One end of a contactor's coil winding reaches its screw terminal through this conductor, which carries about 0.14 A for a moment and 0.02 A after that. Its datum is the closed end of a slot in the bobbin, 0.3 wide, 3 high and 2.6 long, from which it runs away to the right; the terminal's blade offers a vertical edge 1.6 thick, from 15.35 to 16.95 along, 5.6 to the side, and from 5.1 to 13.7 forward of the slot's middle. On the way it passes a deck, which lies from 3.6 to 5.1 forward, by an opening that at its narrowest is 2.4 wide round 15.25 along and reaches from 4.55 to 5.6 to the side, and must keep clear of a moving arm that comes as near as 9.45 along and 0.4 to that side. The winding's end is soldered on near the bobbin, and the coil can shift 0.2 at each blow of the magnet, a million times.

The current is tiny, so springiness and soldering decide the piece. It is blanked from 0.3 mm phosphor bronze, bent and tinned.

The tang fills the 3 mm slot and holds by two barbs that bite 0.15 mm into the plastic. Just outside the slot a tag, 1 mm wide and 1.6 mm high, takes the winding's end.

At 6.5 mm the strip cranks sideways by 5.45 mm, which leaves 2.8 mm to the moving arm and brings its face against the blade's edge. The bends have a 1 mm inside radius, over three thicknesses. When the coil shifts, the crank bends and spares the soldered joint.

A tongue 2 mm wide then turns forward through the deck and covers 0.9 mm of the 1.6 mm thickness of the blade's edge. Its end is pointed to find the opening. Its section is still 2 x 0.3 = 0.6 mm², ample for 0.14 A.

The part in CadQuery (millimetres):

```python
"""Upper coil lead.

The solid's x runs along from the closed end of the slot, -y points forward from the slot's middle, and z points to the side
from the tang's face, 0.15 short of that middle. CORE_X, LEAD_X, TONGUE_X and the like count from the contactor's own origin.
"""

import cadquery as cq

BITE = 0.15
ROW = 16.5
COIL_ROW = 17.4
BLADE_W = 3.6
TIP_Y = 9.5
TIP_Z = 48.2
BLADE_REACH = ROW - TIP_Y
CORE_X = -19.9
YOKE = 5.5
BOBBIN_L = 18.2
CHEEK = 1.1
BOBBIN_X = CORE_X + YOKE + BOBBIN_L / 2
BOBBIN_END = BOBBIN_X + BOBBIN_L / 2
LEAD_T, LEAD_W, LEAD_TANG, LEAD_R = 0.3, 3, 6.5, 1
LEAD_X, LEAD_Y, LEAD_Z = BOBBIN_END - CHEEK / 2, 3, 36.3
TONGUE_X, TONGUE_W = 18.5, 2  # the end of a lead, which is soldered to the blade of its coil terminal
TONGUE_Y = COIL_ROW - BLADE_REACH - (BLADE_W + LEAD_T) / 2
LEAD_L, LEAD_CRANK = TONGUE_X + TONGUE_W / 2 - LEAD_X, TONGUE_Y - LEAD_Y
SOLDER_X = 3.8
SOLDER_H = 1.6


def span(middle, size):
    return middle - size / 2, middle + size / 2


def lead_ends(length, side):
    """The two ends of a lead: a tang with two barbs and a solder tag, and a pointed tongue; tag and tongue stand to one side."""
    y, (left, right), tip = LEAD_W / 2, span(SOLDER_X, 1), TIP_Z - LEAD_Z
    barb = [(0, y - 0.3), (1.5, y + BITE), (1.7, y)]
    tang = [(right, y), (right, y + SOLDER_H), (left, y + SOLDER_H), (left, y), *barb[::-1], *[(u, -v) for u, v in barb], (right, -y)]
    root = length - TONGUE_W
    tongue = [(length, -y), (length, tip - 1), (length - 0.5, tip), (root + 0.5, tip), (root, tip - 1), (root, y + 1), (root - 1, y)]
    return [[(u, side * v) for u, v in end] for end in (tang, tongue)]


side = -1

inner, outer = LEAD_R, LEAD_R + LEAD_T
bend = LEAD_R + LEAD_T / 2
left, right = span(LEAD_TANG, LEAD_T)
lead = (
    cq.Workplane("XZ")
    .moveTo(SOLDER_X, 0)
    .lineTo(LEAD_TANG - bend, 0)
    .tangentArcPoint((outer, outer))
    .lineTo(right, LEAD_CRANK - inner)
    .tangentArcPoint((inner, inner))
    .lineTo(LEAD_L, LEAD_CRANK)
    .lineTo(LEAD_L, LEAD_CRANK + LEAD_T)
    .lineTo(LEAD_TANG + bend, LEAD_CRANK + LEAD_T)
    .tangentArcPoint((-outer, -outer))
    .lineTo(left, outer)
    .tangentArcPoint((-inner, -inner))
    .lineTo(SOLDER_X, LEAD_T)
    .close()
    .extrude(LEAD_W / 2, both=True)
)
for z, end in zip((0, LEAD_CRANK), lead_ends(LEAD_L, side)):
    lead = lead.union(cq.Workplane("XY").workplane(offset=z).polyline(end).close().extrude(LEAD_T))

result = lead
```
